- Passes a spring's thrust into the swinging jaw of a guitar capo, and keeps the spring from buckling.
- Datum: the spring's seat, z toward the jaw.
- Jaw: two cheeks 5.3 mm apart, 12 mm over their outsides, each with a groove of R0.73 and 76° centred at z = 4.2. The jaw rocks 33° on this part, from 17° one side of the groove's middle to 16° the other. There are no pins, so it must not slip out sideways.
- Spring: 10.7 mm outside, 7.3 inside, up to 185 N.
- Screw: plain 3 mm pilot along the axis. Its tip is at z = 1.2 when shut and 6.0 when open.
- Below: another collar comes up to z = -13.7.
- 20,000 strokes without grease; 150,000 a year.

The thrust goes through two short edges, about 6 mm long in all. With a tip radius of 0.7 mm, 185 N is about 22 MPa over their width. PA6-GF30 is chosen for that and moulds the whole shape in one shot.

Each edge is a 36-degree V, which leaves 20 degrees of rocking each way in the groove; the flange slopes away at 20 degrees beside it. Between the edges a 5 mm nub rises 10 mm from the seat and stands between the cheeks, so the collar can't slide out along the groove.

A 12.5 mm stem, 6.8 mm across, fills the coils and guides them, and stops 1.2 mm short of the collar below. Its bore slides on the pilot. It is 3.15 mm at the blind end, z = 7, and widens downward by 0.5 degrees a side for moulding. That end stays 1 mm beyond the screw's tip, and a small vent lets air out.

CAD program (CadQuery, mm):

```python
"""Upper collar. Drawn from the spring's seat: flange with the V edge, nub between the cheeks, stem inside the coils."""

from math import radians, sin, tan
import cadquery as cq

MOULD_DRAFT = 0.7
STRUT_L = 45.5
UPPER_EDGE = (0.7, 36)
CAP_TOP = 7
NUT_H = 8.8
COLLAR_D = 11.5
FLANGE_H = 1
GUIDE_D = 6.8
STEM_L = 12.5
RIM_H, ROOF_PITCH, ROOF_R, NUB_D = 0.8, 20, 2, 5
NUB_H, LEAD_IN, GUIDE_R = 10, 0.5, 0.25
COLLAR_BORE, BORE_TOP, BORE_DRAFT, VENT_D = 3.15, 7, 0.5, 2.4  # slides on the screw's pilot
SPRING_FITTED = 24.5
NUT_TOP = CAP_TOP + NUT_H
LOWER_SEAT = NUT_TOP + FLANGE_H
UPPER_SEAT = LOWER_SEAT + SPRING_FITTED


def vee(radius, angle, depth):
    """A V that points up, rounded about the origin."""
    apex = radius / sin(radians(angle / 2))
    half = (apex + depth) * tan(radians(angle / 2))
    return (
        cq.Workplane("XZ")
        .polyline([(0, apex), (-half, -depth), (half, -depth)])
        .close()
        .extrude(COLLAR_D, both=True)
        .edges(">Z")
        .fillet(radius)
    )


def peg(d, start, end, flare, taper=MOULD_DRAFT):
    """A drafted peg along Z, d across at start; it widens toward end if flare is 1 and narrows if -1."""
    far = d / 2 + flare * abs(end - start) * tan(radians(taper))
    return (
        cq.Workplane("XZ")
        .polyline([(0, start), (d / 2, start), (far, end), (0, end)])
        .close()
        .revolve(360, (0, 0, 0), (0, 1, 0))
    )


height, pitch = STRUT_L - UPPER_SEAT, tan(radians(ROOF_PITCH))
ridge = RIM_H + COLLAR_D / 2 * pitch
edge = vee(*UPPER_EDGE, height).translate((0, 0, height))
roof = (
    cq.Workplane("XZ")
    .polyline([(-ridge / pitch, 0), (ridge / pitch, 0), (0, ridge)])
    .close()
    .extrude(COLLAR_D, both=True)
    .union(edge)
    .edges(
        cq.selectors.NearestToPointSelector((-ROOF_R, 0, ridge))
        + cq.selectors.NearestToPointSelector((ROOF_R, 0, ridge))
    )
    .fillet(ROOF_R)
)
nub = peg(NUB_D, 0, NUB_H, -1).faces(">Z").edges().fillet(LEAD_IN)

collar = (
    roof.intersect(peg(COLLAR_D, 0, NUB_H, -1))
    .union(nub)
    .union(peg(GUIDE_D, 0, -STEM_L, -1))
)
collar = (
    collar.faces("|Z")
    .faces(">Z[1]")
    .edges(cq.selectors.RadiusNthSelector(0))
    .fillet(GUIDE_R)
)
collar = collar.faces("<Z").edges().chamfer(LEAD_IN)

result = (
    collar.cut(peg(COLLAR_BORE, BORE_TOP, -STEM_L, 1, BORE_DRAFT))
    .cut(peg(VENT_D, BORE_TOP, NUB_H, 1))
)
```
